This part closes the rear of a gripper's forearm, between two side plates 11 mm apart. Datum: the plates' lower rear corner, x forward, z up, in mm.

The near plate, on the −y side, is bonded to it. The far plate, 3 thick, is held by a 2.2 tapping screw at x 3, z 2.5. Both plates have sockets 3.2 wide and 2 deep for pegs at x 3, z 12.9 and at x 82, z 2.5; the near one has a third at x 3, z 2.5. To make room over the plug, the far plate's inner face is recessed at least 1.1 deep from x 32.8 to 52.4, up to z 3.5.

It anchors the drive wires. An M3 cap screw on the axis z 7.25 pulls forward with up to 54 N, its head flush within the rear end. The screw holds a block 10.6 wide and 7 high, underside at z 3.75, whose rear face stands at x 12.5 and must be free to slide back to x 6. A light spring, 2.3 inside, pushes the screw's tip back from x 29.

Below hangs a circuit board, top face at z −3.9, on 2.2 tapping screws at x 30 and 66.8. Its case is 17 wide, from x 14.4 to 90.8, with its rim at z −1.4. A plug on the board, 7.4 wide and 1.5 off centre toward the far plate, rises to z 1.9 between x 35 and 47. Drips must not reach the board. The supply cable needs strain relief. Ten a year.

Wall, slide, spring post, board mounts and drip roof all belong in one place. Printed in PA12 they are one piece with no tooling; milled, the hood and skirt would need several set-ups.

The end wall is 6 mm thick. A 3.2 mm counterbore sinks the screw head and leaves 2.8 mm under it. The head bears on about 15 mm², so 54 N gives under 4 MPa. A 1.4 mm limb, 0.2 mm below the block, carries it as it slides. At x 29 a post with a 2 mm peg holds the spring.

The roof is 0.8 mm thick and 19 mm wide, with a 1 mm skirt that overlaps the case's rim. A hood rises from it over the plug, and the leads leave above a sill. That sill is only 0.5 mm high, while a drop on nylon stands 2 to 3 mm, so alone it would let water run in over it when the fingers point up, or along the leads. The 5.2 by 2.6 mm window is therefore filled round the leads with neutral-cure silicone, once the board is in place and before the far plate goes on. This holds the leads fast in the hood: to unplug the board later, the far plate comes off and the seal is cut out, and it is renewed afterwards. Two 5 mm bosses take the board's screws. Five 3 mm pegs locate the part in the plates, and an eye under the wall takes a cable tie.

CAD program (CadQuery, mm):

```python
"""Rear spacer. The plates' lower rear corner, the brief's datum, lies at x -220, z -15.5 here; y 0 is midway between the plates."""

import cadquery as cq

LEAD_IN = 0.3
PRINT_PLAY = 0.2  # a side, between printed faces that slide or are bonded
STACK_PLAY = 0.4  # where the tolerances of several printed pieces add up
PLATE_T = 3
GAP = 11  # between the plates
INNER, OUTER = GAP / 2, GAP / 2 + PLATE_T
REAR_X = -220
BEAM_BOTTOM = -15.5
PEG_D = 3
PEG_L = 1.7
REAR_TIE = (REAR_X + 3, -13)
REAR_PEGS = [(REAR_X + 3, -2.6), (-138, -13)]
TIE_PILOT_DEPTH = 7.5
WIRE_Z = -3.6
RING_T = 0.5
CRIMP_T = 1.3
WALL_T, WALL_TOP, LIMB_T = 6, -0.8, 1.4
EYE_L, EYE_W, EYE_H, CABLE_TIE = 7, 4, 3.2, (3.2, 1.6)
ANCHOR_H = 7
ANCHOR_TOP = WIRE_Z - CRIMP_T / 2 - RING_T
LIMB_TOP, SCREW_Z = ANCHOR_TOP - ANCHOR_H - PRINT_PLAY, ANCHOR_TOP - ANCHOR_H / 2
SCREW_HEAD_D = 5.5
SCREW_HEAD_H = 3
SCREW_HOLE = 3.4
SCREW_X = REAR_X + SCREW_HEAD_H + PRINT_PLAY
LEAD_Z = -14.4
POST_X, POST_T, POST_W, POST_PEG_D, POST_PEG_L = REAR_X + 29, 1.8, 3.4, 2, 6
BOARD_L = 64
BOARD_X, BOARD_TOP = -172.5, -19.4
CASE_FRONT = -129.2
CASE_WALL = 0.9
CASE_ENDS = -BOARD_L / 2 - PRINT_PLAY - CASE_WALL, CASE_FRONT - BOARD_X
BOARD_HOLES = (-17.5, 19.3)
SOCKET_AT = (-12.3, 1.5)
XH_PITCH = 2.5
XH_END = 2.45
BOSS_D = 5
PILOT_D = 1.7
ROOF_T, ROOF_TOP, SKIRT_T, SKIRT_H = 0.8, BEAM_BOTTOM - STACK_PLAY, 0.8, 1
ROOF_Z, ROOF_HALF = ROOF_TOP - ROOF_T, OUTER + PRINT_PLAY + SKIRT_T
ROOF_X = [BOARD_X + x + side * (PRINT_PLAY + SKIRT_T) for x, side in zip(CASE_ENDS, (-1, 1))]
HOOD_X, HOOD_TOP, HOOD_HALF = (-187, -167.8), -12, XH_PITCH / 2 + XH_END + STACK_PLAY + ROOF_T  # over the wire socket and its plug
LEAD_WINDOW, SPINE_T, PEG_BOSS_D = (5.2, 2.6), 1.6, 4


def block(xs, half_width, zs, y=0):
    """A box between two x and two z, centred on the middle plane unless y is given."""
    return (
        cq.Workplane("XY")
        .box(xs[1] - xs[0], 2 * half_width, zs[1] - zs[0], centered=(False, True, False))
        .translate((xs[0], y, zs[0]))
    )


def peg(d=PEG_D, length=PEG_L):
    """A locating peg, standing on the origin."""
    return cq.Workplane("XY").circle(d / 2).extrude(length).faces(">Z").edges().chamfer(LEAD_IN)


wall, bosses, under = REAR_X + WALL_T, [(BOARD_X + x, 0) for x in BOARD_HOLES], LIMB_TOP - LIMB_T
peg_x, peg_z = REAR_PEGS[1]

# end wall, and the limb on which the anchor block slides
spacer = (
    cq.Workplane("XZ")
    .polyline([
        (REAR_X, BEAM_BOTTOM), (wall, BEAM_BOTTOM), (wall, under), (POST_X, under),
        (POST_X, LIMB_TOP), (wall, LIMB_TOP), (wall, WALL_TOP), (REAR_X, WALL_TOP),
    ])
    .close()
    .extrude(INNER, both=True)
)

# post of the take-up spring
top = SCREW_Z + POST_W / 2
post = (
    cq.Workplane("XZ")
    .polyline([(POST_X, under), (POST_X + POST_T, LIMB_TOP), (POST_X + POST_T, top), (POST_X, top)])
    .close()
    .extrude(POST_W / 2, both=True)
)
post_peg = peg(POST_PEG_D, POST_PEG_L).rotate((0, 0, 0), (0, 1, 0), -90).translate((POST_X, 0, SCREW_Z))
spacer = spacer.union(post).union(post_peg)

# eye for the cable tie that relieves the supply plug
eye_x = REAR_X + EYE_L / 2
eye = block((REAR_X, REAR_X + EYE_L), EYE_W / 2, (BEAM_BOTTOM - EYE_H, BEAM_BOTTOM)).cut(
    block((eye_x - CABLE_TIE[0] / 2, eye_x + CABLE_TIE[0] / 2), EYE_W, (BEAM_BOTTOM - CABLE_TIE[1], BEAM_BOTTOM))
)
spacer = (
    spacer.union(eye)
    .copyWorkplane(cq.Workplane("ZY", origin=(REAR_X, 0, SCREW_Z)))
    .cboreHole(SCREW_HOLE, SCREW_HEAD_D + 2 * PRINT_PLAY, SCREW_X - REAR_X, WALL_T)
)

# roof, with a skirt round the case's rim
roof = block(ROOF_X, ROOF_HALF, (ROOF_Z - SKIRT_H, ROOF_TOP)).cut(
    block((ROOF_X[0] + SKIRT_T, ROOF_X[1] - SKIRT_T), ROOF_HALF - SKIRT_T, (ROOF_Z - SKIRT_H, ROOF_Z))
)
spacer = (
    spacer.union(roof)
    # spines from the end wall, and to the front pegs
    .union(block((wall, HOOD_X[0]), SPINE_T / 2, (ROOF_TOP, under)))
    .union(block((bosses[1][0], peg_x), SPINE_T / 2, (ROOF_TOP, peg_z)))
    # strut between the plates' lower edges
    .union(block((HOOD_X[1] - ROOF_T, HOOD_X[1]), INNER, (ROOF_TOP, LEAD_Z)))
    .union(cq.Workplane("XZ", origin=(peg_x, 0, peg_z)).circle(PEG_BOSS_D / 2).extrude(GAP / 2, both=True))
    .union(block(HOOD_X, HOOD_HALF, (ROOF_TOP, HOOD_TOP), SOCKET_AT[1]))
    .cut(block((HOOD_X[0] + ROOF_T, HOOD_X[1] - ROOF_T), HOOD_HALF - ROOF_T, (ROOF_Z, HOOD_TOP - ROOF_T), SOCKET_AT[1]))
    # above a sill, the leads come out; sealed round them with neutral-cure silicone at assembly
    .cut(block(
        (HOOD_X[1] - ROOF_T, HOOD_X[1] + ROOF_T),
        LEAD_WINDOW[0] / 2,
        (HOOD_TOP - ROOF_T - LEAD_WINDOW[1], HOOD_TOP - ROOF_T),
        SOCKET_AT[1],
    ))
)

# bosses of the board, with blind pilot holes
board = cq.Workplane("XY", origin=(0, 0, BOARD_TOP)).pushPoints(bosses)
spacer = spacer.union(board.circle(BOSS_D / 2).extrude(HOOD_TOP - BOARD_TOP))
board = cq.Workplane("XY", origin=(0, 0, BOARD_TOP)).pushPoints(bosses)
spacer = spacer.cut(board.circle(PILOT_D / 2).extrude(HOOD_TOP - ROOF_T - BOARD_TOP))

for side, points in ((-1, REAR_PEGS + [REAR_TIE]), (1, REAR_PEGS)):
    for x, z in points:
        spacer = spacer.union(peg().rotate((0, 0, 0), (1, 0, 0), -side * 90).translate((x, side * INNER, z)))

# pilot of the far plate's screw, drawn as finished: leave it out of the print, and drill it at assembly through that plate's hole
spacer = spacer.cut(
    cq.Workplane("XZ", origin=(REAR_TIE[0], INNER, REAR_TIE[1])).circle(PILOT_D / 2).extrude(TIE_PILOT_DEPTH)
)

result = spacer
```
